Lid for a waste-water tank that is emptied by hand and held under vacuum in use, up to 10 kPa. x runs from the station's centre line, y to the rear, and heights are from the tank's rim.

The rim runs from x = 4.5 to 184.5 and from y = 50 to 232. Its wall is 2 mm thick, with corners of radius 26 on the outer side and 6 on the inner. A foam ring, 3 x 3 mm in section, seals the lid. Another tank's lid begins beyond x = 0.

The carrying handle turns on an x axis at y = 140, 6 mm below the rim. Its legs are 24 mm wide, and the inner one runs between x = 0.7 and 3.4. It lies rearward when down, swings up 95°, and should then come to rest on the lid. Its pins sit in blocks inside the tank's two side walls, which reach 10 mm in from the rim's outer edge between y = 135 and 145, and up to 3 mm below the rim. Nothing may stand more than 6 mm above the rim. 60,000 a year.

The vacuum decides the section: 10 kPa on 180 x 182 mm is about 330 N. A flat 2.5 mm plate would sag, so four ribs 10 mm deep run across under it at 36 mm pitch. Each carries 360 N/m over about 178 mm, which bends it with 1.4 N m. With its strip of plate that gives about 23 MPa at the rib's edge, roughly half of ABS's yield.

A skirt hangs 3 mm below the rim and leaves 2.05 mm to the tank's wall. The 3 mm foam is squeezed there by about a third, and it seals sideways, so the lid needs no latch. At its full depth the skirt's end would have no play over the blocks for the handle's pins, and could keep the lid off the rim. From y = 133 to 147 it is therefore 0.5 mm shorter on both sides.

Ahead of the handle the lid widens to x = 0.5 and fills the gap to its neighbour. The end of that strip is cut at the raised handle's angle, so the leg lies flat against it. It is an ABS moulding from two plates, with the top 5 mm above the rim. Left solid with the lid's edge, the strip would be 6 mm wide and 5 mm thick beside the 2.5 mm plate, so it would show sink marks and cool slowly. It therefore has a groove from below, 2.5 mm deep, from x = 2.5 to 4.5 and from y = 52 to 125, which leaves walls of 2 mm.

The part in build123d (millimetres):

```python
"""Right tank lid. z is counted from the floor under the station; the tank's rim lies at z = 464."""

from math import radians, sin, tan
from build123d import *

WALL = 2.5
THIN = 2
DRAFT, RIB_DRAFT = 1, 0.6
SEAL_ROOM = 2.1
TANK = (4.5, 184.5, 50, 232)
TANK_R = (6, 26)
TANK_Z = (330, 464)
TANK_LID = 469
HANDLE_AT = (140, 458)
HANDLE_W = 24
HANDLE_SWING = 95


def outline(*corners):
    """A face through corners (x, y), or (x, y, radius) where they are rounded."""
    path = []
    for k, corner in enumerate(corners):
        before, here, after = (Vector(c[:2]) for c in (corners[k - 1], corner, corners[(k + 1) % len(corners)]))
        if len(corner) < 3 or not corner[2]:
            path.append([here])
            continue
        a, b = (before - here).normalized(), (after - here).normalized()
        half, r = radians(a.get_angle(b)) / 2, corner[2]
        path.append([here + a * r / tan(half), here + (a + b).normalized() * (r / sin(half) - r), here + b * r / tan(half)])
    edges = [Edge.make_three_point_arc(*p) for p in path if len(p) == 3]
    edges += [Edge.make_line(p[-1], q[0]) for p, q in zip(path, path[1:] + path[:1]) if (p[-1] - q[0]).length > 1e-6]
    face = Face(Wire(edges))
    return face if face.normal_at().Z > 0 else -face


def rect(x0, x1, y0, y1, r=0):
    """r: one radius, or four from the corner (x0, y0) round to (x0, y1)."""
    radii = r if isinstance(r, tuple) else (r,) * 4
    return outline(*((x, y, k) for (x, y), k in zip(((x0, y0), (x1, y0), (x1, y1), (x0, y1)), radii)))


def lean(height, draft=DRAFT):
    return height * tan(radians(draft))


def prisms(sketch, z0, z1, draft=DRAFT, on=Plane.XY):
    """The sketch drawn from z0 to z1 over a plane; it narrows on its way by the draft."""
    solids, rise = [], (0, 0, abs(z1 - z0))
    for face in sketch if isinstance(sketch, list) else [sketch]:
        solid = Solid.extrude_taper(face, rise, draft) if draft else Solid.extrude(face, rise)
        solids.append(on.location * Pos(0, 0, z0) * (solid if z1 > z0 else solid.mirror(Plane.XY)))
    return solids


def pad(sketch, z0, z1, draft=DRAFT, on=Plane.XY, mode=Mode.ADD):
    add(prisms(sketch, z0, z1, draft, on), mode=mode)


def pocket(sketch, z0, z1, draft=DRAFT, on=Plane.XY):
    pad(sketch, z0, z1, draft, on, Mode.SUBTRACT)


def fence(outer, inner, z0, z1, draft=RIB_DRAFT, on=Plane.XY):
    """A closed rib between two outlines; it thins from its root at z0."""
    add(prisms(outer, z0, z1, draft, on)[0] - prisms(inner, z1, z0, draft, on)[0])


def across(sketch, x0, x1, mode=Mode.ADD):
    """A side view (y, z), drawn along x."""
    pad(sketch, x0, x1, 0, Plane.YZ, mode)


def tank_plan(out=0):
    x0, x1, y0, y1 = TANK
    return rect(x0 - out, x1 + out, y0 - out, y1 + out, tuple(TANK_R[k] + out for k in (0, 1, 1, 0)))


seat, front, ceiling, skirt = TANK_Z[1], HANDLE_AT[0] - HANDLE_W / 2 - 1, TANK_LID - WALL, THIN + SEAL_ROOM
with BuildPart() as lid:
    pad([tank_plan(), rect(0.5, 20, TANK[2], front, 1.5)], seat, seat + 3, 0)
    pad(outline((0.5, TANK[2], 1.5), (TANK[1], TANK[2], TANK_R[1]), (TANK[1], TANK[3], TANK_R[1]), (TANK[0], TANK[3], TANK_R[0]), (TANK[0], front), (0.5, front, 1.5)), seat + 3, TANK_LID, 6)
    y, z = HANDLE_AT
    stop = [(y - HANDLE_W / 2 - 0.08 - lean(level - z, HANDLE_SWING - 90), level) for level in (seat, TANK_LID)]
    across(outline((front - 4, seat), *stop, (front - 4, TANK_LID)), 0.75, TANK[0] + 1)  # the raised handle lies flat against this
    pocket([tank_plan(-THIN), rect(0.5 + THIN, TANK[0], TANK[2] + THIN, front - THIN)], seat, ceiling)  # the groove keeps the strip from sinking
    fence(tank_plan(0.05 - skirt), tank_plan(-skirt - 1.3), ceiling, seat - 3)
    across(rect(y - 7, y + 7, seat - 4, seat - 2.5), TANK[0], TANK[1], Mode.SUBTRACT)  # the skirt clears the blocks for the handle's pins
    pad([rect(TANK[0] + skirt + 0.6, TANK[1] - skirt - 0.6, y - 0.8, y + 0.8) for y in range(86, 200, 36)], ceiling, ceiling - 10, RIB_DRAFT)  # they bear the vacuum

result = lid.part
```
